Design the cover of a hot plate's control base. It closes the top and both sides and carries the heated head, about 6 kg.

From the point on the base's underside below the middle of the head, y rearward and z up: the chassis inside is 226.8 mm wide and 128.8 mm high, with its rear face at y = 113. Its front leans back 10°, from y = -128 at the foot. It has M3 threads on each side at (y, z) = (-117.2, 18), (-100.5, 113), (-103, 7.5), (93, 7.5), (105.5, 18) and (105.5, 113).

The head stands on four 12 mm posts at (±75, ±75), each clamped through the top by an M5 stud at about 2.5 kN. A 70 mm tube with leads comes down at the centre, in a grommet made for a 78 mm hole. An M4 press-in earth stud sits at (55, -50). Solvent may drip on the top. Warm air from 15 cm² of floor slots must get out. Bench width allows 260 mm. Yearly need: 300.

An inverted U of 1.2 mm DC01, laser cut with two folds and powder coated, gives top and sides with no seam where solvent lands. It is 230 mm wide outside, which leaves 0.4 mm a side round the chassis.

The top has only holes that other parts fill: 78 mm for the grommet, four of 5.8 mm under the posts and one for the earth stud. The posts stand about 40 mm in from the side walls, so the sheet carries their 15 N each over a short span.

Each side has two banks of eight slots, 62 × 2 mm. All 32 open 39 cm², more than twice the intake. Liquid that runs over the side edge passes these slots, so that needs a spill test.

The side screw holes are 4 mm for M3, which takes up errors of the bends. The front edges lean 10° and stand 8 mm ahead of the chassis' front; their lower corners have a 3 mm radius.

The part in build123d (millimetres):

```python
"""Cover."""

from math import radians, tan
from build123d import *

BASE_W, BASE_D, BASE_H = 230, 226, 130  # the depth is that of the top
SHEET = 1.2
SLOPE = 10
RECESS = 8  # front panel behind the cover's edge
NOSE_R = 3
COVER_HOLE = 4
SCREW_IN = 7.5  # cover screws from the chassis' faces
WALL_SCREW_ZS, FLOOR_SCREW_YS = (18, 113), (-103, 93)
SLOT_L, SLOT_W, SLOT_PITCH, SLOT_ROWS = 62, 2, 10, 8
SLOT_YS, SLOT_Z = (-47, 53), 62
COVER_EARTH = (55, -50)
POST_PITCH = 150
STUD_HOLE = 5.8
GROMMET_HOLE = 78
LEAN = tan(radians(SLOPE))
REAR = BASE_D / 2
NOSE = -BASE_D / 2 - BASE_H * LEAN
POSTS = [(x * POST_PITCH / 2, y * POST_PITCH / 2) for x, y in ((-1, -1), (1, -1), (1, 1), (-1, 1))]


def panel_y(z):
    """The front panel's outer face, z above the underside of the base."""
    return NOSE + RECESS + z * LEAN


COVER_SCREWS = ([(panel_y(z) + SCREW_IN, z) for z in WALL_SCREW_ZS] + [(y, SCREW_IN) for y in FLOOR_SCREW_YS]
                + [(REAR - SCREW_IN, z) for z in WALL_SCREW_ZS])


def folded(points, t, radius):
    """Section of a sheet whose outer face runs anticlockwise through the points."""
    with BuildSketch() as section:
        with BuildLine():
            Polyline(*points)
            offset(amount=t, side=Side.LEFT, kind=Kind.INTERSECTION)
        make_face()
        for corner in points[1:-1]:
            fillet(section.vertices().sort_by_distance(corner)[1], radius)
            fillet(section.vertices().sort_by_distance(corner)[0], radius + t)
    return section.sketch


def channel(width, height, t):
    return folded([(-width / 2, height), (-width / 2, 0), (width / 2, 0), (width / 2, height)], t, t)


section = channel(BASE_W, BASE_H, SHEET)
with BuildPart() as cover:
    with BuildSketch(Plane((0, 0, BASE_H), x_dir=(1, 0, 0), z_dir=(0, 1, 0))):
        add(section)
    extrude(amount=BASE_D, both=True)
    with BuildSketch(Plane.YZ) as side:
        Polygon((NOSE, 0), (REAR, 0), (REAR, BASE_H), (-REAR, BASE_H), (-REAR, BASE_H - 2 * SHEET), align=None)
        fillet(side.vertices().sort_by(Axis.X)[0], NOSE_R)
        with Locations([(y, SLOT_Z) for y in SLOT_YS]), GridLocations(0, SLOT_PITCH, 1, SLOT_ROWS):
            SlotOverall(SLOT_L, SLOT_W, mode=Mode.SUBTRACT)
        with Locations(COVER_SCREWS):
            Circle(COVER_HOLE / 2, mode=Mode.SUBTRACT)
    extrude(amount=BASE_W, both=True, mode=Mode.INTERSECT)
    with BuildSketch(Plane.XY.offset(BASE_H)):
        Circle(GROMMET_HOLE / 2)
        with Locations(POSTS):
            Circle(STUD_HOLE / 2)
        with Locations(COVER_EARTH):
            Circle(4 / 2)
    extrude(amount=-SHEET, mode=Mode.SUBTRACT)

result = cover.part
```
